One thin link holds back the spring-loaded pin of a fuse until the fuse blows. It then has to melt at once and let the pin go.

Zero is the end of the pin's tail, on the axis. The tail has a pocket, 0.6 mm across and 2.5 deep, which is crimped shut round your part. On the way there it is threaded through a 0.5 hole. At the other end is a copper plate whose outer face lies at 34.7. Its opening has three bays for the fuse's strips. Your part goes over the edge between two bays, 3.65 from the axis, and is welded to that face. The recess there is 0.3 deep and flat out to 8 mm radius.

The pull is 8.7 N, for years, in dry sand. Electrically it lies parallel to the fuse's strips, 0.66 milliohm at 100 A, and must stay cold until they open.

100,000 a year, please.

Staying cold beside the strips calls for high resistance, and years of pull call for strength. Nichrome wire has both and can be spot-welded.

At 0.25 mm the section is 0.049 mm², so 8.7 N gives 177 MPa. About 35 mm of it has 0.8 ohm, so it takes only about 0.1 A of the 100. The wire also lies within the 0.3 recess.

A head, 0.45 across and 0.25 long, is formed on one end. It passes the 0.5 hole, and once the pocket is crimped behind it, it can't pull out. The first 2.5 mm are straight, to suit the pocket. From there the wire runs at a slant to the edge of the opening, turns outward on a 0.25 radius and lies 2.3 mm along the plate for the weld.

That fold is made only after the wire has been threaded and pulled taut, so length errors in the other parts don't leave it slack.

CAD program (build123d, mm):

```python
"""Hold wire. Zero is the head's end at the pocket's bottom, 2.5 before the end of the pin's tail; z points to the plate.

Unfolded it passes the plate's opening any way round; it is pulled taut and folded over the edge, between two bays."""

from math import cos, hypot, radians, sin
from build123d import *

LENGTH = 58
CAP_T = 0.5
DISH_H = 0.3
DISC_T = 0.5
INNER_AT = CAP_T + DISC_T
DISH_AT = INNER_AT + DISH_H
STROKE = 7.5  # IEC 60269-2 striker: 7 to 10 out when fired
COLLAR_L = 4
COLLAR_AT = CAP_T + STROKE
SPRING_AT = COLLAR_AT + COLLAR_L
SPRING_L = 10
PIN_L = SPRING_AT + SPRING_L  # from the pin's face to the end of its tail
CENTRE_D = 7.3
WIRE_D, WIRE_R, HOOK_L = 0.25, 0.25, 2.5
HEAD_D, HEAD_L = 0.45, 0.25
CRIMP_L = 2.5
HOLD_AT = PIN_L - CRIMP_L
HOLD_L = LENGTH - DISH_AT + WIRE_D / 2 - HOLD_AT  # to the fold
HOLD_OUT = (CENTRE_D - WIRE_D) / 2
HOLD_LEAN = 5  # before folding
HOLD_LEG = hypot(HOLD_OUT, HOLD_L - CRIMP_L) + HOOK_L  # from the pin to the tip, before folding
folded = True

hook = [(-HOLD_OUT, HOLD_L), (-HOLD_OUT - HOOK_L, HOLD_L)]
tip = [(-HOLD_LEG * sin(radians(HOLD_LEAN)), CRIMP_L + HOLD_LEG * cos(radians(HOLD_LEAN)))]
with BuildPart() as wire:
    with BuildLine(Plane.XZ):
        FilletPolyline((0, 0), (0, CRIMP_L), *(hook if folded else tip), radius=WIRE_R)
    with BuildSketch():
        Circle(WIRE_D / 2)
    sweep()
    with BuildSketch():
        Circle(HEAD_D / 2)
    extrude(amount=HEAD_L)

result = wire.part
```
